The spinning weapon of a combat robot needs a heavy rim that stores its energy and holds two cutting teeth. Positions are from the spin axis and one side face.

- Speed 2,000 rpm; the rim alone must store at least 0.9 kJ.
- Overall width 45 mm.
- Side plate, first face: 213.9 mm register, 6 mm thick, ten M8 screws on a 192 mm circle.
- Pulley, second face: 213.9 mm register, 6 mm deep, ten M6 screws on a 188 mm circle, halfway between the M8s.
- Two opposite teeth: blocks 50 mm long, 20 mm wide and 19.5 mm high at the striking edge, with 6.5 mm corner radii. Each has two M8 screws 22 mm apart, and its base lies 102 mm from the axis.
- The striking edges must stand out at least 5 mm.
- A bite puts 20 kN on one tooth, along the rim.

One ring a year.

Energy wants mass far from the axis, so the ring is steel, 230 mm outside and 178 mm inside. Its inertia is about 0.049 kg m² after the pockets and holes are cut. At 209 rad/s that stores 1.07 kJ.

The outside diameter is a balance. The striking edges stand 9 mm proud, while the pockets still have end walls about 10 mm high. These walls take the blow: 20 kN over 10 × 20 mm is 100 MPa, well within C45. The tooth screws only hold the blocks down.

Both faces have a 214 mm recess, 6 mm deep, that centres the plate and the pulley, so their screws don't have to. That leaves 33 mm of metal between the recesses. Threads enter from each side to 13 mm, with pilots to 16.5 mm.

The ring is turned, then drilled and tapped, and the pockets are milled 0.2 mm larger than the blocks.

CAD program (build123d, mm):

```python
"""Disc ring."""

from math import cos, dist, radians, sin
from build123d import *

TAP_DRILL = {4: 3.3, 5: 4.2, 6: 5, 8: 6.8, 12: 10.2}
FLOAT = 0.2
DISC_D = 230
DISC_W = 45
DISC_BORE = 178
DISC_PLATE_D, DISC_PLATE_T, DISC_PCD, DISC_BOLTS = 214, 6, 192, 10
TOOTH, TOOTH_R, TOOTH_FLOOR = (50, 20, 19.5), 6.5, 102  # length, width, height; corner radius; radius of the pocket floor
TOOTH_SCREWS = 22
PULLEY_PCD = 188


def polar(radius, angle, centre=(0, 0)):
    return centre[0] + radius * cos(radians(angle)), centre[1] + radius * sin(radians(angle))


def eased(corners):
    """The points of an outline in which a corner (a, b, c) has a chamfer c."""
    points = []
    for before, corner, after in zip(corners[-1:] + corners, corners, corners[1:] + corners[:1]):
        if len(corner) == 2:
            points.append(corner)
            continue
        for other in (before, after):
            share = corner[2] / dist(corner[:2], other[:2])
            points.append(tuple(a + (b - a) * share for a, b in zip(corner[:2], other[:2])))
    return points


def outline(corners, plane=Plane.XY):
    """A sketch through these points; a corner (a, b, r) is rounded with r."""
    with BuildSketch() as sketch:
        with BuildLine():
            Polyline([corner[:2] for corner in corners], close=True)
        make_face()
        for a, b, radius in (corner for corner in corners if len(corner) == 3):
            fillet(sketch.vertices().sort_by_distance((a, b, 0))[0], radius)
    face = sketch.face()
    return plane * (face if face.normal_at().Z > 0 else -face)


def half_section(corners):
    """The sketch of a turned piece, from (radius, z) corners."""
    return outline(eased(corners), Plane.XZ)


RECESS_R = DISC_PLATE_D / 2
DISC_RING = [
    (RECESS_R, 0, 0.5), (DISC_D / 2, 0, 1), (DISC_D / 2, DISC_W, 1), (RECESS_R, DISC_W, 0.5), (RECESS_R, DISC_W - DISC_PLATE_T),
    (DISC_BORE / 2, DISC_W - DISC_PLATE_T), (DISC_BORE / 2, DISC_PLATE_T), (RECESS_R, DISC_PLATE_T)]
DISC_THREAD, DISC_PILOT, TOOTH_THREAD = 13, 16.5, 17
PULLEY_BOLTS = [polar(PULLEY_PCD / 2, (k + 0.5) * 360 / DISC_BOLTS) for k in range(DISC_BOLTS)]  # between the plate's screws
TOOTH_SEATS = [Plane((way * TOOTH_FLOOR, 0, DISC_W / 2), x_dir=(0, way, 0), z_dir=(way, 0, 0)) for way in (1, -1)]


def tooth_pocket():
    with BuildSketch() as sketch:
        RectangleRounded(TOOTH[0] + FLOAT, TOOTH[1] + FLOAT, TOOTH_R + FLOAT / 2)
    return sketch.sketch


with BuildPart() as part:
    revolve(half_section(DISC_RING), Axis.Z)
    with Locations(Location((0, 0, DISC_PLATE_T), (180, 0, 0))), PolarLocations(DISC_PCD / 2, DISC_BOLTS):
        CounterBoreHole(TAP_DRILL[8] / 2, 8 / 2, DISC_THREAD, DISC_PILOT)
    with Locations(*[(x, y, DISC_W - DISC_PLATE_T) for x, y in PULLEY_BOLTS]):
        CounterBoreHole(TAP_DRILL[6] / 2, 6 / 2, DISC_THREAD, DISC_PILOT)
    with BuildSketch(*TOOTH_SEATS):
        add(tooth_pocket())
    extrude(amount=TOOTH[2], mode=Mode.SUBTRACT)
    with Locations(*TOOTH_SEATS), GridLocations(TOOTH_SCREWS, 0, 2, 1):
        Hole(8 / 2, depth=TOOTH_THREAD)

result = part.part
```
